Used microplate seals are wound onto a reel 168 mm across and 108 mm long, and whatever drips from it must be caught in something that a user lifts out by hand and wipes with 70% ethanol when the reel is off. Measured from the point on the floor below the middle of the reel, with x to the right and y to the rear, the reel's axis runs along y and moves between 100 and 140 mm above the floor. There is room from x = -107 to 118 and from y = -73 to 82, and above a ledge 22 mm high also forward to y = -90; other moving parts come down to 50 mm, and 150 are wanted a year.

The reel comes down to 100 - 84 = 16 mm above the floor, so the pan has to surround its lower part without touching it. With a 1.5 mm bottom, 14.5 mm stay free under the reel. That space holds about a third of a litre before the reel gets wet. The walls go up to 43 mm, below the other moving parts, and the opening reaches 14.5 mm past the reel's front and 20.5 mm past its back.

At 150 a year a vacuum-formed tray needs only a simple plug. Polystyrene sheet forms easily and stands wiping with ethanol. The sides have 5 degrees of draft to come off the plug, and the inside corners are rounded, 14 mm upright and 5 mm at the bottom, which also makes them easy to wipe.

A 4 mm rim stiffens the edge. At the front it widens by 14 mm over a length of 118 mm, above the ledge, as a lip to lift the pan by.

The model, in FreeCAD:

```python
"""Drip pan. Its origin is on the floor below the pan's middle, 13 mm to the right of the point below the reel's middle and 3 mm behind it."""

import math

import FreeCAD as App
import Part
from FreeCAD import Vector

PAN_L = 192
PAN_W = 146
PAN_H = 41.5
PAN_T = 1.5
PAN_RIM = 4
PAN_DRAFT = 5


def rounded_rectangle(length, width, radius, z):
    """A centred wire with rounded corners at height z."""
    x, y = length / 2 - radius, width / 2 - radius
    up = Vector(0, 0, 1)
    return Part.Wire([
        Part.makeLine(Vector(x + radius, -y, z), Vector(x + radius, y, z)),
        Part.makeCircle(radius, Vector(x, y, z), up, 0, 90),
        Part.makeLine(Vector(x, y + radius, z), Vector(-x, y + radius, z)),
        Part.makeCircle(radius, Vector(-x, y, z), up, 90, 180),
        Part.makeLine(Vector(-x - radius, y, z), Vector(-x - radius, -y, z)),
        Part.makeCircle(radius, Vector(-x, -y, z), up, 180, 270),
        Part.makeLine(Vector(-x, -y - radius, z), Vector(x, -y - radius, z)),
        Part.makeCircle(radius, Vector(x, -y, z), up, 270, 360),
    ])


def pan_body(grow):
    """The inside of the drip pan, grown by grow."""
    length = PAN_L + 2 * (grow - PAN_T)
    width = PAN_W + 2 * (grow - PAN_T)
    radius = 14 + grow
    bottom = PAN_T - grow
    inset = (PAN_H + grow) * math.tan(math.radians(PAN_DRAFT))
    body = Part.makeLoft([
        rounded_rectangle(length - 2 * inset, width - 2 * inset, radius - inset, bottom),
        rounded_rectangle(length, width, radius, PAN_H + PAN_T),
    ], True, True)
    return body.makeFillet(5 + grow, [e for e in body.Edges if e.CenterOfMass.z < bottom + 0.01])


a, b, r = PAN_L / 2 + PAN_RIM, PAN_W / 2 + PAN_RIM, 15.5 + PAN_RIM

# with a lip to lift it by
corners = [(a, -b), (a, b), (-a, b), (-a, -b), (-63, -b), (-63, -b - 14), (55, -b - 14), (55, -b)]
points = [Vector(x, y, PAN_H) for x, y in corners]
rim = Part.Face(Part.makePolygon(points + points[:1])).extrude(Vector(0, 0, PAN_T))
for radius, places in ((r, (-a, a)), (5, (-63, 55))):
    rim = rim.makeFillet(radius, [
        e for e in rim.Edges
        if e.BoundBox.ZLength > PAN_T / 2 and any(abs(e.CenterOfMass.x - x) < 0.01 for x in places)
    ])

pan = pan_body(PAN_T).fuse(rim).removeSplitter()
result = pan.cut(pan_body(0)).removeSplitter()
Part.show(result)
```
